- Joins a gripper finger to its rail carriage and to the belt that pulls it. One design serves both jaws; 40 a year.
- Datum: x 0 at the gripping face, positive outward; y 0 at the rail's middle; z 0 at the rail's face, positive up; mm.
- Carriage above: 27 wide, 45.4 long, z −5 to 5; four M3 threads 20 × 20 round x 23.2.
- Finger below: root at z −16, 26 wide; M3 cross holes at (x, z) = (5, −20), (35, −20), (35, −55).
- Belt: open length, 10 wide from y −16.5 to −26.5, 3 pitch, teeth up, pitch line at z 6.1. Both ends are held here. Its return run passes above z 31.
- The frame's beam begins at y −8, above z 5.5.
- A circuit board lies on the +Y side of one jaw and the −Y side of the other, under the outer screws' nuts.
- Grip: 45 N outward at z −129.

Two jobs shape this piece: a fork that grips the finger and an arm that reaches past the carriage to the belt. Both are one PETG print, laid on its plain cheek. The layers then run along cheeks and arm, and the belt slots stand upright.

The cheeks are 4.85 mm thick, 26.3 mm apart, and run down to z −61 to take the lowest screw. The grip turns the finger about its upper screws with 45 × 109 mm = 4.9 N m, and the third screw, 35 mm lower, helps to hold it.

Each belt end curls up into a toothed slot of 7.6 mm radius. Seven teeth share 45 N at about 6 N each, without clamp plates. The slots open to the side, so the belt pushes in. The arm stops at z 21.5, well under the return run.

Every finger screw has a hexagon pocket on both cheeks, for a head or a nut, so the same piece serves either jaw.

The model, in CadQuery:

```python
"""Finger holder. x counts outward from the gripping face."""

import math
import cadquery as cq

PLAY = 0.25  # on each side of a bought part in a printed pocket
PUSH = 0.3  # in all, where a part is pushed into a printed slot
LEAD_IN = 0.5
CLEAR = {2: 2.4, 2.5: 2.9, 3: 3.4, 6: 6.6}
RAIL_H = 8
CARRIAGE_L = 45.4
CARRIAGE_W = 27
CARRIAGE_H = 10
CARRIAGE_TOP = -5
CARRIAGE_HOLES = 20
CARRIAGE_X = CARRIAGE_L / 2 + 0.5  # its middle, from the gripping face; its near end lies 0.5 outward of that face
SERVO_NOSE = 11.25
BELT_PITCH = 3
BELT_W = 10
BELT_BACK = 0.8
BELT_LAND = 0.38
BELT_Y = 16.5  # its nearer edge from the middle plane
TEETH, GROOVE_D, GROOVE_SUNK = 28, 2, 0.25
PITCH_R = TEETH * BELT_PITCH / (2 * math.pi)
AXIS_Z = RAIL_H + PLAY + SERVO_NOSE
HOLDER_L, HOLDER_W, CHEEK_KNEE, CHEEK_TOE, CHEEK_FOOT, CHEEK_R = 40, 36, -28, 11.5, -61, 4.5
ROOT_Z = -16
FINGER_SCREWS = ((5, -20), (35, -20), (35, -55))
HEX_AF, HEX_DEEP = 5.8, 3
HOLDER_SCREW_GRIP, SINK_D = 5, 5.9
CLAMP_W, CLAMP_TOP, CLAMP_FOOT, CLAMP_BACK, CLAMP_R = 21, 21.5, -15, 12, 8
CURL_R, CURLS_APART, CURL_TEETH, SLOT_GRIP = 7.6, 19, 7, 0.02  # the slack belt's ends push snugly into toothed slots
CURL_FIRST = 2  # along the curl to its first tooth, so that 133 pitches lie between the two ends
CURL_Z = AXIS_Z - PITCH_R + CURL_R
FINGER_W = 26


def across(width):
    return -width / 2, width / 2


def hexagon(plane, af, depth, lead_in):
    """A hexagon prism below z = 0, for key sockets and nut pockets."""
    return (
        cq.Workplane(plane)
        .polygon(6, af + 2 * lead_in, circumscribed=True)
        .workplane(offset=-lead_in)
        .polygon(6, af, circumscribed=True)
        .workplane(offset=lead_in - depth)
        .polygon(6, af, circumscribed=True)
        .loft(ruled=True)
    )


def curl_angle(k):
    """Degrees round a belt end's curl to its tooth k."""
    return math.degrees((CURL_FIRST + k * BELT_PITCH) / CURL_R)


middle, belt_edge = HOLDER_L / 2, BELT_Y + BELT_W + PLAY
clear = CARRIAGE_W / 2 + LEAD_IN
back, land = CURL_R + BELT_BACK - SLOT_GRIP, CURL_R - BELT_LAND + SLOT_GRIP

holder = (
    cq.Workplane("XZ")
    .polyline([
        (0, CARRIAGE_TOP),
        (0, CHEEK_KNEE),
        (HOLDER_L - CHEEK_TOE, CHEEK_FOOT),
        (HOLDER_L, CHEEK_FOOT),
        (HOLDER_L, CARRIAGE_TOP),
    ])
    .close()
    .extrude(HOLDER_W / 2, both=True)
    .edges("|Y and (not >Z)")
    .fillet(CHEEK_R)
)
finger_slot = cq.Workplane("XY", origin=(0, 0, CHEEK_FOOT)).box(
    HOLDER_L, FINGER_W + PUSH, ROOT_Z - CHEEK_FOOT, centered=(False, True, False)
)
holder = (
    holder.cut(finger_slot)
    .faces("|Y")
    .filter(lambda f: abs(f.Center().y) < HOLDER_W / 2 - LEAD_IN)
    .edges()
    .filter(lambda e: e.Center().z < ROOT_Z - LEAD_IN)
    .chamfer(LEAD_IN)
)

# The arm that reaches past the carriage to the belt
over = CARRIAGE_TOP + CARRIAGE_H + LEAD_IN
arm = (
    cq.Workplane("YZ", origin=(middle - CLAMP_W / 2, 0, 0))
    .polyline([
        (-belt_edge, CLAMP_FOOT),
        (-clear, CLAMP_FOOT),
        (-clear, over),
        (-CLAMP_BACK, over),
        (-CLAMP_BACK, CLAMP_TOP),
        (-belt_edge, CLAMP_TOP),
    ])
    .close()
    .extrude(CLAMP_W)
    .edges("|X and <Y and <Z")
    .fillet(CLAMP_R)
)
holder = holder.union(arm)

curls = [(middle + x, CURL_Z) for x in across(CURLS_APART)]
groove_r = CURL_R - BELT_LAND - GROOVE_SUNK
grooves = []
for (x, z), way in zip(curls, (1, -1)):
    for k in range(-1, CURL_TEETH):
        angle = math.radians(way * curl_angle(k) - 90)
        grooves.append((x + groove_r * math.cos(angle), z + groove_r * math.sin(angle)))
belt_slots = (
    cq.Sketch()
    .push(curls)
    .circle(back)
    .reset()
    .push([(x, (CURL_Z + CLAMP_TOP) / 2) for x, _ in curls])
    .rect(CURLS_APART / 2, CLAMP_TOP - CURL_Z)  # the slot opens at the top
    .reset()
    .push(curls)
    .circle(land, mode="s")
    .reset()
    .push(grooves)
    .circle(GROOVE_D / 2)
    .reset()
    .clean()
)
holder = holder.cut(
    cq.Workplane("XZ", origin=(0, -BELT_Y, 0)).placeSketch(belt_slots).extrude(BELT_W + PLAY)
)
for x, z in curls:
    mouth = (  # the lead-in of a belt slot
        cq.Workplane("XY", origin=(x, -belt_edge, z))
        .polyline([(land - LEAD_IN, 0), (back + LEAD_IN, 0), (back, LEAD_IN), (land, LEAD_IN)])
        .close()
        .revolve(360, (0, 0, 0), (0, 1, 0))
    )
    holder = holder.cut(mouth)

# Carriage screws: MGN12H, 20 x 20
for d, depth in (
    (CLEAR[3], CARRIAGE_TOP - ROOT_Z),
    (SINK_D, CARRIAGE_TOP - ROOT_Z - HOLDER_SCREW_GRIP),
):
    holder = holder.cut(
        cq.Workplane("XY", origin=(CARRIAGE_X, 0, ROOT_Z))
        .rarray(CARRIAGE_HOLES, CARRIAGE_HOLES, 2, 2)
        .circle(d / 2)
        .extrude(depth)
    )

# Finger screws: a hexagon pocket on each side takes a head or a nut
holder = holder.cut(
    cq.Workplane("XZ").pushPoints(FINGER_SCREWS).circle(CLEAR[3] / 2).extrude(HOLDER_W / 2, both=True)
)
for x, z in FINGER_SCREWS:
    for side in (-1, 1):
        face = cq.Plane(origin=(x, side * HOLDER_W / 2, z), xDir=(1, 0, 0), normal=(0, side, 0))
        holder = holder.cut(hexagon(face, HEX_AF, HEX_DEEP, PUSH))

result = holder
```
